A slide-in battery drawer mates blind with its bay through a floating connector. We need the piece that carries one end of this connector inside the rear panel. The same piece, turned half round, carries the other end, so 3,000 drawers a year take 6,000.

Measure from the connector's centre, on the panel's inner face.

- Panel: 1.21 mm galvanised steel, flat to 36 mm each side and 55 mm up. Its window is 36.6 x 97 mm. Two pegs, 2 mm across and 0.6 mm high, stand 25 mm up and 25 mm to each side.
- Connector: the back of its flange rests 9.79 mm inside the panel. The flange is 34 mm wide. Behind it a body 33 mm wide reaches 31 mm up, and a central rib 12 mm wide reaches 32.2 mm. All this floats 1.25 mm any way.
- Screw: M4, 40.2 mm up, with a 6 mm shoulder that seats on your part and a lock nut behind.

Mating loads the connector with 60 N, possibly all at one end. Indoors, 0 to 40 °C.

The connector rests 9.79 mm inside the panel, so the bracket is a hat section: two feet on the panel and a crown for the flange. At 6,000 a year a small progressive die is reasonable. Galvanised DX51D, 1.21 mm thick like the panel, is spot welded to it, and 2.3 mm holes over the pegs place it without a fixture.

The walls stand 38.8 mm apart, which leaves the flange 1.15 mm on the near side at full float. The crown starts 33.5 mm from the centre, to let the connector's body through. The rib would come within 0.05 mm of that edge, so a notch 16 mm wide and 1 mm deep clears it. The feet run further inward, to 20 mm, and so reach the pegs.

A 4.3 mm hole passes the M4 thread and stops the 6 mm shoulder. With 60 N in mid-crown and the walls taken as hinges, the stress beside the hole is 60 x 40 / 4 / (12.2 x 1.21² / 6) = 200 MPa. The walls resist turning, so the true figure is lower; a mating test should show no lasting bend.

CAD program (CadQuery, mm):

```python
"""Connector bracket. A hat section for one end of the connector, which lies on z = 0; the feet lie against the rear panel."""

import cadquery as cq

T, R = 1.21, 1.0  # galvanised sheet, inner bend radius
W = 202.5
RELIEF_PAST = 0.8
PEG_HOLE = 2.3
BRACKET_PEGS = 50  # square pattern
OPENING_H = 67
NOTCH_W, NOTCH_DEEP = 16, 1  # clears the connector's central rib at full float
BRACKET_DEEP, BRACKET_IN, BRACKET_W, BRACKET_Y = 11, 38.8, 68, (20, 51)
FLOAT_PITCH = 80.4
FLOAT_HOLE = 4.3


def bore(d, x, y, z):
    """A cutter for a hole down through the sheet, from a place on its upper face."""
    return cq.Workplane("XY", origin=(x, y, z)).circle(d / 2).extrude(-T)


side, foot = BRACKET_IN / 2, BRACKET_DEEP - T  # inner face of the side, upper face of the foot

# Half of the hat section, with sharp corners
bracket = (
    cq.Workplane("XZ", origin=(0, BRACKET_Y[0], 0))
    .polyline([
        (0, -T),
        (side + T, -T),
        (side + T, foot - T),
        (BRACKET_W / 2, foot - T),
        (BRACKET_W / 2, foot),
        (side, foot),
        (side, 0),
        (0, 0),
    ])
    .close()
    .extrude(-(BRACKET_Y[1] - BRACKET_Y[0]))
)

# Bends
for x, z, radius in (
    (side, 0, R),
    (side + T, -T, R + T),
    (side + T, foot - T, R),
    (side, foot, R + T),
):
    corner = cq.selectors.NearestToPointSelector((x, sum(BRACKET_Y) / 2, z))
    bracket = bracket.edges(corner).fillet(radius)

relief = cq.Workplane("XY", origin=(0, 0, -T)).box(
    W, OPENING_H / 2, T + R + RELIEF_PAST, centered=False
)
notch = cq.Workplane("XY", origin=(0, 0, -T)).box(
    NOTCH_W / 2, OPENING_H / 2 + NOTCH_DEEP, T, centered=False
)

result = (
    bracket.cut(relief)
    .cut(notch)
    .cut(bore(PEG_HOLE, BRACKET_PEGS / 2, BRACKET_PEGS / 2, foot))
    .mirror("YZ", union=True)
    .cut(bore(FLOAT_HOLE, 0, FLOAT_PITCH / 2, 0))
)
```
